Where the power lead enters a servo motor, a plastic cap is screwed to the metal body, and this gasket must seal the joint to IP65 and protect three 1.7 mm wires from the edge of their hole. In mm from the middle of the bed's floor (x rearward, z up), the bed is a cross of 19 x 15.8 and 10.8 x 24, and the cap's foot closes it at z 1.2. The cap's cavity above is 15.8 x 20.8, with its corners cut away at radius 4.9 round screws at (±8, ±10.5). The wires' hole is 8.5 wide at x 4, and an earth terminal, 5.5 wide, must lie on the bare floor at y -6.5. Make 20,000 a year.

The cap's foot lands on metal, so the squeeze is set by depth and not by the screws: rubber 1.5 mm thick in a bed of 1.2 mm is pressed by a fifth. The outline is 0.15 mm smaller than the bed all round, which gives the rubber somewhere to go.

The middle is open, because the earth terminal needs bare metal. What remains is a frame that follows the cross inside the screws.

A lip 1 mm high and 0.9 mm wide stands on the frame and sits just inside the cap's wall, which keeps gasket and cap in line.

For the wires, a tube with a 0.9 mm wall hangs from the frame's rear side and lines the first 3.5 mm of the hole, covering its sharp rim.

All this is one pressing in NBR, with slight taper on lip and tube so that it leaves the mould.

The part in OpenSCAD (millimetres):

```openscad
// Power gasket. Open in the middle, where the earth tag lies on bare metal.

$fn = 96;
eps = 0.01;

tower = [19, 24];
pitch = [16, 21];
notch = 3.3;
wall = 1.6;
bed = [[19, 15.8], [10.8, 24]];  // gasket's bed
hole = 8.5;
hole_at = 4;
bush = 3.5;

GASKET_T = 1.5;
BED_R = 2.5;
LIP_W = 0.9;
LIP_H = 1;
CORE_DRAFT = 3;
TOWER_R = 0.9;
PLAY = 0.15;

function lean(height, angle) = height * tan(angle);

outer = hole / 2;
inner = hole / 2 - LIP_W;
taper = lean(bush, 0.6);

module four(at) {
    for (x = [-1, 1], y = [-1, 1])
        translate([x * at[0], y * at[1], 0])
            children();
}

// The gasket's outline, inside the cap's screws.
module gasket_bed(play = 0) {
    for (size = bed)
        offset(r = BED_R - play)
            square([size[0] - 2 * BED_R, size[1] - 2 * BED_R], center = true);
}

// The cap's tower in plan, notched for the four screw heads.
module cap_tower(inset) {
    offset(r = TOWER_R)
        offset(delta = -TOWER_R)
            difference() {
                square([tower[0] - 2 * inset, tower[1] - 2 * inset], center = true);
                four(pitch / 2)
                    circle(r = notch + inset);
            }
}

// The tower drawn out to its height, narrowing by the draft angle.
module drafted_tower(inset, height, angle) {
    radius = notch + inset;
    screw = pitch / 2;
    reach = radius + TOWER_R;

    // Centres of the rounded corners, at the sides and at the ends
    x = tower[0] / 2 - inset - TOWER_R;
    y = tower[1] / 2 - inset - TOWER_R;
    side = [x, screw[1] - sqrt(pow(reach, 2) - pow(screw[0] - x, 2))];
    end = [screw[0] - sqrt(pow(reach, 2) - pow(screw[1] - y, 2)), y];

    for (corner = [side, end])
        hull()
            four(corner)
                cylinder(h = height, r1 = TOWER_R, r2 = TOWER_R - lean(height, angle));

    // Core between the corners, hollowed by the flared notches
    difference() {
        linear_extrude(height, convexity = 4)
            polygon([
                [side[0], side[1]], [screw[0], screw[1]], [end[0], end[1]],
                [-end[0], end[1]], [-screw[0], screw[1]], [-side[0], side[1]],
                [-side[0], -side[1]], [-screw[0], -screw[1]], [-end[0], -end[1]],
                [end[0], -end[1]], [screw[0], -screw[1]], [side[0], -side[1]]
            ]);
        four(screw)
            translate([0, 0, -eps])
                cylinder(
                    h = height + 2 * eps,
                    r1 = radius - lean(eps, angle),
                    r2 = radius + lean(height + eps, angle));
    }
}

module window() {
    translate([0, 0, -eps])
        linear_extrude(GASKET_T + LIP_H + 2 * eps, convexity = 6)
            cap_tower(wall + LIP_W);
}

// Flat gasket with the bush round the hole
difference() {
    union() {
        difference() {
            linear_extrude(GASKET_T, convexity = 4)
                gasket_bed(PLAY);
            window();
        }
        translate([hole_at, 0, -bush])
            cylinder(h = bush + GASKET_T, r1 = outer - taper, r2 = outer);
    }
    translate([hole_at, 0, -bush - eps])
        cylinder(h = bush + GASKET_T + 2 * eps, r1 = inner, r2 = inner - taper);
}

// Lip, which runs on over the edge of the hole
difference() {
    translate([0, 0, GASKET_T])
        drafted_tower(wall, LIP_H, CORE_DRAFT);
    window();
}
```
